The cylinder of a rotary hammer holds the air piston and is also the shaft that turns the tool holder. Distances run back from its front face.

- Tool holder: 19.98 mm, 24 mm deep, joined by two 5 x 5 mm cross pins at 6.5, reaching from 7.2 to 12.2 mm off the axis.
- Front ball bearing 25 x 37 x 7 from 3 to 10, with a 1.2 mm snap ring ahead of it.
- Rubber buffer ring, 16 mm outside and 3 mm thick, behind the tool holder.
- Piston: 19.9 mm, its front moving between 32.5 and 49.7. A hammer head of 11 mm must pass forward to the buffer.
- Clutch plate, bore 30.15 mm with flats 26.15 mm apart, sliding ahead of 49. A gear of the same round bore turns freely from 49 to 58 and needs a stop behind.
- Lock ring, 8 mm wide, flats 26.5 mm apart: driven with its front at 64.8, free to turn 4.6 mm further forward.
- Needle bearing 25 x 32 x 12 from 75 to 87.
- Loads: 10 N m, and 200 N pushing back. Yearly need: 30,000.

Needles, sliding flats and a piston all run on this part, so it is turned from 16MnCr5 bar, case hardened, and ground on its seats and bores.

A web 2.7 mm thick divides the bore. It backs the buffer ring, and its 12 mm hole lets the hammer's head through. Behind it a 20 mm bore guides the piston. Two 5 mm vents at 32.6 let out the air ahead of the hammer.

Outside, the main step is 30 mm with flats 26 mm apart for the clutch plate, which leaves 3 mm of wall. A collar of 33 mm stops the gear. Then comes a neck of 25.8 mm, in which the lock ring turns freely, and a short second pair of flats, 4.2 mm long, that drives it.

At 10 N m each cross pin carries 10 / (2 x 0.010) = 500 N. On 5 x 2.2 mm of wall that is 45 MPa. The pin holes lie under the front bearing, which keeps the pins in.

The part in CadQuery (millimetres):

```python
"""Cylinder."""

import cadquery as cq

CYLINDER_X = 36
CROSS_PIN_HOLE = 5.1
CROSS_PIN_X = 42.5
CYLINDER = [(25.01, 10), (30, 48), (33, 2), (25.8, 8.8), (30, 4.2), (25, 14)]
CYLINDER_BORE = [(20, 24.2), (16.2, 3.1), (12, 2.7), (20, 57)]  # tool holder, buffer ring, web, piston
CYLINDER_GROOVE = (24, 1.7, 1.3)  # grooves: diameter, start, width
CYLINDER_AF, CYLINDER_FLATS = 26, [(10, 49), (68.8, 73)]  # flats: distance across, then start and end of each pair
CYLINDER_VENT = (5, 32.6)  # holes: diameter, place; frees the air ahead of the hammer
EDGE = 0.3


def contour(steps, edge=EDGE, inside=False):
    """The (radius, z) corners of a stepped shaft or bore, with the ends, and the edges that stand out of a shaft, chamfered."""
    points, z, way = [], 0, 1 if inside else -1
    for k, (d, run) in enumerate(steps):
        proud = [not 0 <= j < len(steps) or (not inside and d - steps[j][0] > 2 * edge) for j in (k - 1, k + 1)]
        points += [(d / 2 + way * edge, z), (d / 2, z + edge)] if edge and proud[0] else [(d / 2, z)]
        z += run
        points += [(d / 2, z - edge), (d / 2 + way * edge, z)] if edge and proud[1] else [(d / 2, z)]
    return points


def shaft(steps, bore, edge=EDGE):
    points = contour(steps, edge) + contour(bore, edge, True)[::-1]
    return cq.Workplane("XZ").polyline(points).close().revolve(360, (0, 0, 0), (0, 1, 0))


def groove(d, z, width, to=60):
    return cq.Workplane("XY", origin=(0, 0, z)).circle(to / 2).circle(d / 2).extrude(width)


cylinder = shaft(CYLINDER, CYLINDER_BORE).cut(groove(*CYLINDER_GROOVE))

for start, end in CYLINDER_FLATS:  # drive the clutch plate and the lock ring
    flats = (
        cq.Workplane("XY", origin=(0, 0, start))
        .pushPoints([(0, side * (CYLINDER_AF / 2 + 2)) for side in (1, -1)])
        .rect(20, 4)
        .extrude(end - start)
    )
    cylinder = cylinder.cut(flats)

for d, z in ((CROSS_PIN_HOLE, CROSS_PIN_X - CYLINDER_X), CYLINDER_VENT):
    cylinder = cylinder.cut(cq.Workplane("YZ", origin=(0, 0, z)).circle(d / 2).extrude(20, both=True))

result = cylinder
```
